- Joins a wafer robot's arm to the top of its turning column.
- Column, 85 across: flat top with a 42 mm bore, free for 2.5 mm of depth above a bearing; six M5 threads on a 62 circle.
- Arm: flat underside, at least 128 across, with a 50 mm bore; its floor is only 7 mm thick, and six M5 bolts come down through it on the same circle.
- Arm and column must share one axis.
- In the middle a 30 mm shaft turns independently.
- Air passes down through six 8 mm holes in both neighbours, midway between the bolts.
- Loads: 15 N m tipping and 9 N m torque, reversing with each move.
- The piece turns with the arm, so weight counts. Cleanroom air, 300 a year.

Two registers on one axis make this a turned part. I take 7075, which is light and strong enough to stay thin.

The column is only 85 mm across, but the arm's 7 mm floor wants a wider seat. So the disc flares from 87 to 126 mm in a 3 mm cone, and ends in a 3 mm rim. Tipping then bears on the rim with 15 / 0.126 = 119 N, where the column's own edge would see 176 N.

A spigot below fits the 42 mm bore and one above the 50 mm bore. Each is 2 mm long, so the lower one stops 0.5 mm short of the bearing. The 38 mm hole leaves 4 mm round the shaft.

The bolts pass through 5.5 mm holes into the column and clamp arm, adapter and column together. Six 8 mm holes between them continue the air's way down.

CAD program (CadQuery, mm):

```python
"""Arm adapter."""

import cadquery as cq

CLEAR = {3: 3.4, 4: 4.5, 5: 5.5, 6: 6.6}
SLIP = 0.04
LEAD_IN = 0.4
SPIGOT_H = 2

COLUMN_D = 85
ARM_BOLT_CIRCLE = 62
AIR_HOLE = 8  # the fan draws the arm's air down the column
SUPPORT_BEARING = (30, 42, 7)
ADAPTER_D, ADAPTER_T, ADAPTER_RIM, ADAPTER_SPIGOT = 126, 6, 3, 50

top = ADAPTER_T + SPIGOT_H
bore_r = (SUPPORT_BEARING[1] - 4) / 2
bearing_r = (SUPPORT_BEARING[1] - SLIP) / 2
spigot_r = (ADAPTER_SPIGOT - SLIP) / 2

# half section, with the lead-in chamfers of both spigots
adapter = (
    cq.Workplane("XZ")
    .polyline([
        (bore_r, -SPIGOT_H),
        (bearing_r - LEAD_IN, -SPIGOT_H),
        (bearing_r, -SPIGOT_H + LEAD_IN),
        (bearing_r, 0),
        (COLUMN_D / 2 + 1, 0),
        (ADAPTER_D / 2, ADAPTER_T - ADAPTER_RIM),
        (ADAPTER_D / 2, ADAPTER_T),
        (spigot_r, ADAPTER_T),
        (spigot_r, top - LEAD_IN),
        (spigot_r - LEAD_IN, top),
        (bore_r, top),
    ])
    .close()
    .revolve(360, (0, 0, 0), (0, 1, 0))
)

# arm bolts, with the air holes between them
adapter = (
    adapter.copyWorkplane(cq.Workplane("XY"))
    .polarArray(ARM_BOLT_CIRCLE / 2, 0, 360, 6)
    .circle(CLEAR[5] / 2)
    .cutBlind(ADAPTER_T)
    .copyWorkplane(cq.Workplane("XY"))
    .polarArray(ARM_BOLT_CIRCLE / 2, 30, 360, 6)
    .circle(AIR_HOLE / 2)
    .cutBlind(ADAPTER_T)
)

result = adapter
```
